Every truck we sell must show its rating, mass, battery data and serial number where an inspector can read them. Please design the blank plate for this, 300 a year.

It goes on a flat, painted steel side panel, in a clear field 120 wide and 240 high. Foam tape will hold it, so leave the back flat. The text is eighteen lines at 10 mm spacing, the longest 70 mm wide. People brush past and the panel is wiped down with cleaner. The plate should last as long as the truck, indoors.

Eighteen lines at 10 mm take 180 mm. With 16 mm of margin above and below, the plate is 212 high; the 70 mm lines with 8 mm at each side make it 86 wide. Both fit the field with room to place it by eye.

I choose 1 mm 5052 aluminium, which doesn't rust when the cleaner gets to its cut edges. It is stiff enough to stay flat on the tape and thin enough not to catch a sleeve. The outline is laser-cut, so no punch is needed. The front edges are then deburred and broken by 0.2 mm all round: left square, as the laser cuts them, they could scratch a hand that wipes the plate. The corners have a 4 mm radius, because a sharp corner is where a cloth would start to lift the plate. There are no holes: the tape holds it, and the whole face stays free for text.

The part in build123d (millimetres):

```python
"""Data plate, drawn in its place on the truck's right side: x runs forward from the front axle, y to the left, z up from the floor.

Its back lies on y = -500 and its face looks toward -y.
"""

import math
from build123d import *

HALF = 500
DATA_PLATE = (-1006, -920, 650, 862)


def flank(y):
    """Sketch plane (x, z) at y; it looks to the right."""
    return Plane.XZ.offset(-y)


def box(u0, u1, v0, v1, r=0):
    return [(u0, v0, r), (u1, v0, r), (u1, v1, r), (u0, v1, r)]


def trace(corners, closed=True):
    """Lines and tangent arcs through the corners."""
    points, stops = [Vector(*c[:2]) for c in corners], []
    for k, (c, p) in enumerate(zip(corners, points)):
        if len(c) < 3 or not c[2]:
            stops.append((p,))
            continue
        a, b = (points[k - 1] - p).normalized(), (points[(k + 1) % len(points)] - p).normalized()
        half = math.acos(a.dot(b)) / 2
        leg = c[2] / math.tan(half)
        stops.append((p + a * leg, p + (a + b).normalized() * (c[2] / math.sin(half) - c[2]), p + b * leg))
    edges = []
    for here, there in zip(stops, stops[1:] + stops[:closed]):
        if len(here) == 3:
            edges.append(Edge.make_three_point_arc(*here))
        if (there[0] - here[-1]).length > 1e-6:
            edges.append(Edge.make_line(here[-1], there[0]))
    return Wire(edges)


def outline(corners, plane=Plane.XY, less=()):
    """Sketch of an outline, less other outlines."""
    with BuildSketch(plane) as sketch:
        add(Face(trace(corners)))
        for opening in less:
            add(Face(trace(opening)), mode=Mode.SUBTRACT)
    return sketch.sketch


with BuildPart() as plate:
    extrude(outline(box(*DATA_PLATE, 4), flank(-HALF)), 1)
    chamfer(plate.edges().group_by(Axis.Y)[0], 0.2)  # the front edges, where hands wipe

result = plate.part
```
